The foremost stiffening ring in the pressure hull of a two-person submersible. Sizes in mm from the hull's axis, y to port, z up.
- The shell has a bore of 587.3 radius and is 12.7 thick. The next ring stands 380 aft. Sea pressure is 3.0 MPa.
- Two people lie through the ring, so the middle stays open.
- Four couch rails, 51 wide, rest on it at z = -410, at y = ±85 and ±295. A shaft cover 114 wide stands on the same level, centred.
- A 22.2 steering shaft passes at y = 1, z = -419, sloping 7°, and mustn't touch.
- An 8 mm control cable passes at y = 70, z = -480.
- Bilge water has to run past.
- An M6 earth stud goes in at y = 278, z = 482.
- Two a year.

The ring has to keep the shell round, so its depth comes first. I take 12.7 mm S355 plate, 60 mm deep. With the 135 mm of shell that works with it, the second moment is about 0.96 × 10⁶ mm⁴, and 3EI / (R³L) gives collapse near 7.6 MPa, 2.5 times the sea's pressure.

Below z = -410 the plate is left solid as a floor for the rails. That is also where the openings go, since the section there is much deeper than 60 mm. A notch 32 mm wide, open at the top, clears the shaft by about 4 mm. Two 60 mm holes pass the cable and the water, and a half-round at the rim drains the lowest point.

All of it is one laser-cut outline, 0.1 mm under the bore for welding. Only the M6 hole, drawn at its full 6 mm, is left out of the cut; it is drilled 5 mm and tapped afterwards.

The model, in CadQuery:

```python
"""Fore frame. Notched for the steering shaft; it also carries the earth stud.

Drawn lying flat about the hull's axis: x here is the hull's y (to port), y is its z (up), and the thickness runs forward along z.
"""

from math import cos, radians, sin
import cadquery as cq

T19 = 19.05
T13 = 12.7
HULL_R, HULL_T = 600, T13  # plate thickness
BORE_R = HULL_R - HULL_T
FORE_FRAME_X = 660
FRAME_R, FLOOR_Z = 527, -410  # inner edge of the ring frames, top of their floors
LIMBER_D, LIMBER_Y, LIMBER_Z = 60, 70, -475
STOCK_X = -2260
TILLER_L = 100
TILLER_Z = -37
CRANK_L = 71
LINK_Y = 110
BALL_W = 12
BALL_SPACER = 4
STEER_YAW = 2.2
STEER_PITCH = 7
EARTH_R = 556
EARTH_ANGLE = 60


def polar(r, angle):
    return r * cos(radians(angle)), r * sin(radians(angle))


def bearing(azimuth, elevation):
    """Unit vector, so many degrees to port of the bow and above level."""
    level, rise = polar(1, elevation)
    return cq.Vector(*polar(level, azimuth), rise)


def along_steering(x):
    """The point of the steering shaft's axis at x."""
    return CRANK + STEER * ((x - CRANK.x) / STEER.x)


STEER = bearing(-STEER_YAW, -STEER_PITCH)  # forward along the steering shaft
STEER_UP = bearing(-STEER_YAW, 90 - STEER_PITCH)
BALL_LIFT = BALL_SPACER + BALL_W / 2
TILLER_BALL = cq.Vector(STOCK_X + TILLER_L, 0, TILLER_Z + T19 + BALL_LIFT)
CRANK_BALL = TILLER_BALL + cq.Vector(-6, LINK_Y, 8)
CRANK = CRANK_BALL - STEER_UP * CRANK_L + STEER * BALL_LIFT


def frame_blank():
    floor = (
        cq.Workplane("XY")
        .center(0, FLOOR_Z - HULL_R / 2)
        .rect(2 * HULL_R, HULL_R)
        .extrude(T13)
    )
    cabin = cq.Workplane("XY").circle(FRAME_R).extrude(T13).cut(floor)
    return (
        cq.Workplane("XY")
        .circle(BORE_R - 0.1)
        .extrude(T13)
        .cut(cabin)
        .pushPoints([(-LIMBER_Y, LIMBER_Z), (LIMBER_Y, LIMBER_Z)])
        .circle(LIMBER_D / 2)
        .cutBlind(T13)
        .pushPoints([(0, -BORE_R)])  # lets the bilge drain
        .circle(30 / 2)
        .cutBlind(T13)
    )


_, y, z = along_steering(FORE_FRAME_X).toTuple()
frame = (
    frame_blank()
    .pushPoints([(y, z + 20)])
    .slot2D(2 * 20 + 32, 32, 90)
    .cutBlind(T13)
    .pushPoints([polar(EARTH_R, EARTH_ANGLE)])
    .circle(6 / 2)
    .cutBlind(T13)
)

result = frame
```
